Inside a small oil-dispensing valve, a ring of soft packing seals a 3 mm needle that slides 2 mm. As the packing wears, an operator must be able to squeeze it further without dismantling the valve. Design the piece that does the squeezing.

Datum: the top of the new packing, on the needle's axis. The packing fills a 7 mm bore. From the datum up to 11 mm the body is threaded M8x1. Above that is a chamber 15 mm across and 21 mm high. Two opposite windows, 11 mm wide and 16 mm high, open it from its floor upwards; the body there is 20 mm across. Allow 2 mm of take-up.

Leaking oil and alcohol will reach it. The liquid is at 4 bar. The body is stainless steel 316. 100 a year.

The operator reaches this part only through the windows, so I tighten it with a tommy bar in radial holes. A 2.5 mm bar can swing about 52 degrees in a window. Five holes lie 72 degrees apart, but because their number is odd, the two opposite windows together offer a hole every 36 degrees. With the valve off its holder, there is always one to hand.

The foot is 6.7 mm across and 3 mm long, so it can follow the packing into its bore for the full 2 mm. An 8 mm length of M8x1 thread comes next, then an undercut. The 12 mm head begins 13 mm up, which leaves exactly 2 mm below it when the packing is new. The holes are 18 mm up, in the windows' height.

The needle passes through a 3.2 mm bore without touching; the packing guides it. I turn the piece from 12 mm bright bar in 316, since leaked product wets it, and drill the holes in a jig. The body is 316 too, and a dry thread between the two can gall and seize as it is tightened, which would end the take-up. The thread therefore gets food-grade anti-seize paste at assembly, and fresh paste with each new packing.

The model, in FreeCAD:

```python
"""Gland."""

import math
import FreeCAD as App
import Part
from FreeCAD import Vector

PIN_KEY_D, PIN_KEY_DEPTH = 2.5, 2.5  # holes for a tommy bar
HSS_POINT = 118


def tan(degrees):
    return math.tan(math.radians(degrees))


def turned(profile):
    """A closed profile of (diameter, z) points, revolved about Z."""
    points = [Vector(d / 2, 0, z) for d, z in profile]
    face = Part.Face(Part.makePolygon(points + points[:1]))
    return face.revolve(Vector(0, 0, 0), Vector(0, 0, 1), 360)


def pointed(d, z, angle):
    """The end of a drilled hole whose full diameter stops at z."""
    return [(d, z), (0, z - d / 2 / tan(angle / 2))]


def pin_key_holes(at):
    hole = turned([(0, 0), (PIN_KEY_D, 0), *pointed(PIN_KEY_D, -PIN_KEY_DEPTH, HSS_POINT)])
    return [hole.transformed(place.toMatrix()) for place in at]


GLAND_HEAD, GLAND_D, GLAND_KEY_Z = (13, 22), 12, 18
# The M8x1 thread, from 3 to 11, gets food-grade anti-seize paste at assembly and with each new packing
GLAND = [(3.2, 0), (6.7, 0), (6.7, 3), (8, 3.65), (8, 11), (6.6, 11), (6.6, GLAND_HEAD[0]), (GLAND_D, GLAND_HEAD[0]), (GLAND_D, GLAND_HEAD[1]), (3.2, GLAND_HEAD[1])]
GLAND_KEYS = [
    App.Placement(Vector(0, 0, 0), App.Rotation(Vector(0, 0, 1), turn))
    * App.Placement(Vector(0, -GLAND_D / 2, GLAND_KEY_Z), App.Rotation(Vector(1, 0, 0), 90))
    for turn in range(0, 360, 72)
]


def make_gland():
    """Stands on the packing with 2 of take-up left under its head."""
    return turned(GLAND).cut(pin_key_holes(GLAND_KEYS))


result = make_gland()
Part.show(result)
```
